Under the deck of a threading machine a ball screw drives the carriage, and this link takes its 2.7 kN, and 8 kN at the servo's peak, either way, from nut to gear case. Heights count from the screw's axis, lengths from the gear case's front face, where a flat seat between heights 85 and 118 has three M12 threads at 99, 23 apart; the nut, 40 mm across and 40 long behind its flange, takes six M6 screws on a 51 mm circle, three a side, 45 degrees apart, and must clear a bearing that comes within 9 mm behind that face as the link's buffers touch the deck, while at the other end of travel a pad hangs to height 34. The link rises through an 80 mm deck slot, carries buffers on M6 studs front and back at height 52 and ±18 across, and a slot cover on two M5 screws at 78.5 and ±10, amid coolant; 400 are made a year.

The link must reach from nut to gear case and keep the nut clear at both ends of travel. It is milled from S355, 70 mm wide and 148 high, which leaves 5 mm on each side in the deck slot.

- **Step:** the upper part is 25 mm thick, the lower part 35, with the extra 10 in front. The nut's flange so sits 35 mm ahead of the gear case's face, and its body ends 5 behind it, 4 short of the bearing as the buffers touch, so they must squeeze by less than that. On a flat 25 mm plate it would run 6 mm into the bearing.
- **Top of the step:** height 28, so it passes 6 mm under the pad when the buffers squeeze.
- **Strength:** the row of three 13.5 mm holes leaves 29.5 mm of the width. There 2.7 kN x 99 mm on a section of 29.5 x 25 gives 87 N/mm², which plain S235 would carry. But the peak of 8 kN gives 258, and S235 of this thickness yields at 225, so a link of it could bend when the carriage jams. S355 yields at 345, a third above the peak's stress.
- **Threads:** nut, buffers and slot cover screw straight into the block.

CAD program (FreeCAD, mm):

```python
"""Nut bracket, of steel S355. Hangs from the gear case through the deck.

x runs across, y up from the screw's axis, and z back to the gear case, whose front face is at z = 25.
"""

import FreeCAD as App
import Part
from FreeCAD import Vector
from math import cos, radians, sin

DECK_Z = 665
DECK_T = 12
UNDER_DECK = DECK_Z - DECK_T
AXIS_Z = 820
PAD_T = 15
BK_H = 34
SCREW_Z = UNDER_DECK - PAD_T - BK_H
PAD_W = 96
NUT_BRACKET_T, NUT_BRACKET_SCREWS = 25, [(x, -117) for x in (-23, 0, 23)]
NUT_SEAT, NUT_SEAT_TOP = -10, 28  # the bracket's step sets the ball nut forward, and passes under the tail pad
BUFFER_DROP = 9
SLOT_KERB_H = 5
BUFFER_XS = (-18, 18)
SLOT_COVER_XS = (-10, 10)
CLEAR = {4: 4.5, 5: 5.5, 6: 6.6, 8: 9, 10: 11, 12: 13.5}
CENTRE = [(0, 0)]


def polar(r, angle):
    return (r * cos(radians(angle)), r * sin(radians(angle)))


def block(xs, ys, zs, r=0):
    """A box between limits; r rounds its edges along z."""
    box = Part.makeBox(xs[1] - xs[0], ys[1] - ys[0], zs[1] - zs[0], Vector(xs[0], ys[0], zs[0]))
    if r:
        box = box.makeFillet(r, [e for e in box.Edges if e.BoundBox.ZLength > 1])
    return box


def bore(d, zs, spots=CENTRE):
    return [Part.makeCylinder(d / 2, zs[1] - zs[0], Vector(x, y, zs[0])) for x, y in spots]


BALL_NUT_HOLES = [polar(25.5, a + b) for a in (0, 180) for b in (-45, 0, 45)]  # ball nut 25
BRACKET_HOLES = [(x, y + AXIS_Z - SCREW_Z) for x, y in NUT_BRACKET_SCREWS]
BUFFER_SPOTS = [(x, DECK_Z - BUFFER_DROP - SCREW_Z) for x in BUFFER_XS]
SLOT_COVER_Z = DECK_Z + SLOT_KERB_H + 1.5
SLOT_COVER_SPOTS = [(x, SLOT_COVER_Z + 11 - SCREW_Z) for x in SLOT_COVER_XS]

zs = (NUT_SEAT, NUT_BRACKET_T)
p = block((-35, 35), (-32, AXIS_Z - SCREW_Z - 100), zs, 4)
p = p.cut(block((-PAD_W / 2, PAD_W / 2), (NUT_SEAT_TOP, AXIS_Z - SCREW_Z), (NUT_SEAT, 0)))
holes = bore(40, zs)  # nut housing 25
holes += bore(6, (NUT_SEAT, NUT_SEAT + 18), BALL_NUT_HOLES)
holes += bore(CLEAR[12], zs, BRACKET_HOLES)
holes += bore(6, zs, BUFFER_SPOTS)
holes += bore(5, (0, 14), SLOT_COVER_SPOTS)

result = p.cut(holes)
Part.show(result)
```
